A bead puzzle has two loops of 12 mm balls. This shuttle carries four balls in a straight track and completes either loop when a thumb pushes it sideways.

Requirements, in mm, from the opening's centre at table level (x sideways, y along the track, z up):

- End faces at y = ±24.25, each with a groove 4 deep, z 4.5 to 8, full depth to x = ±32.
- Stop faces at x = ±32.
- Loop tracks open in the end faces at x = ±10.5. Section: vee 8 wide, tip z 10.7, rim z 13; walls 12.7 apart to z 20.5; 45° lips to a 10.5 mouth, open above.
- At either stop it joins one loop and shuts the other.
- It clears the table. The last end piece slides on along y while the shuttle's free end rests on the table.
- A ball slightly across a joint must not block it.
- Thumbs press 150 N up or down.
- Indoor humidity varies.
- 20,000 needed yearly.

The stops and tracks give the width: 2 × (32 − 10.5) = 43 mm. At a stop the far edge then reaches 0.5 mm past the other loop's track centre and leaves 5.9 mm of it open, too little for a ball.

It is beech, with the grain along the track, where wood hardly moves. So a 48 mm body keeps its 0.5 mm of clearance in any season. One router set-up cuts the sides, tongues and track, which keeps the stops true to the track.

The full-width tongues are 3 mm thick and 3.5 mm long. If one takes all 150 N, it sees 150 × 3.5 / (43 × 3² / 6) = 8 MPa, against about 100 for beech. They carry the body 0.5 mm above the table, and a 1 mm chamfer below lifts the free end into its groove at assembly.

Ramps in both end faces, 1.7 mm deep at the tunnel's walls, push a slightly straddling ball back at a 7° slope. They stay hidden under 2 mm of lip.

CAD program (CadQuery, mm):

```python
"""Slider. The straight that both loops share. The grain runs along y, through both tongues."""

from math import radians, tan
import cadquery as cq

THICK = 24
TUNNEL_W, MOUTH = 12.7, 10.5
FLOOR_Z, WALL_H = 13, 7.5
VEE_W, VEE_ANGLE = 8, 30
STRAIGHT = 48.5  # four balls and their slack; a whole loop has 1.6 on its centre line and 3.6 along its outer wall
SLIDER_LEAD = (20, 2.5)
LEAD_LIP = 2  # the wood that stays above them
SLIDER_W, SLIDER_R = 43, 1
SLIDER_Z = 0.5  # it rides clear of the table, and so much above the frame
PLAY = 0.5  # running clearance before varnish
TONGUE_T, TONGUE_L = 3, 3.5
TONGUE_CHAMFER = 1  # lifts the tongue into its groove as the frame is closed
GROOVE_Z = 4.5
VEE_Z = FLOOR_Z - VEE_W / 2 * tan(radians(VEE_ANGLE))
SLIDER_L = STRAIGHT - PLAY


def track_section():
    lip_z = FLOOR_Z + WALL_H
    half = [(VEE_W / 2, FLOOR_Z), (TUNNEL_W / 2, FLOOR_Z), (TUNNEL_W / 2, lip_z),
            (MOUTH / 2, lip_z + (TUNNEL_W - MOUTH) / 2), (MOUTH / 2, SLIDER_Z + THICK)]
    return cq.Workplane("XZ").polyline([(0, VEE_Z), *half, *[(-u, z) for u, z in half[::-1]]]).close()


def lead_in(half, depth):
    return (
        cq.Workplane("XY", origin=(0, -SLIDER_L / 2, FLOOR_Z))
        .polyline([(-half, 0), (half, 0), (0, depth)])
        .close()
    )


tongues = (
    cq.Workplane("XY", origin=(0, 0, GROOVE_Z))
    .box(SLIDER_W, SLIDER_L + 2 * TONGUE_L, TONGUE_T, centered=(True, True, False))
    .faces("<Z")
    .edges("|X")
    .chamfer(TONGUE_CHAMFER)
)
body = (
    cq.Workplane("XY", origin=(0, 0, SLIDER_Z))
    .box(SLIDER_W, SLIDER_L, THICK, centered=(True, True, False))
    .edges("|Z")
    .fillet(SLIDER_R)
)
track = track_section().extrude(SLIDER_L / 2, both=True)
lead = lead_in(*SLIDER_LEAD).extrude(SLIDER_Z + THICK - LEAD_LIP - FLOOR_Z)

slider = tongues.union(body).cut(track).cut(lead).cut(lead.mirror("XZ"))

result = slider
```
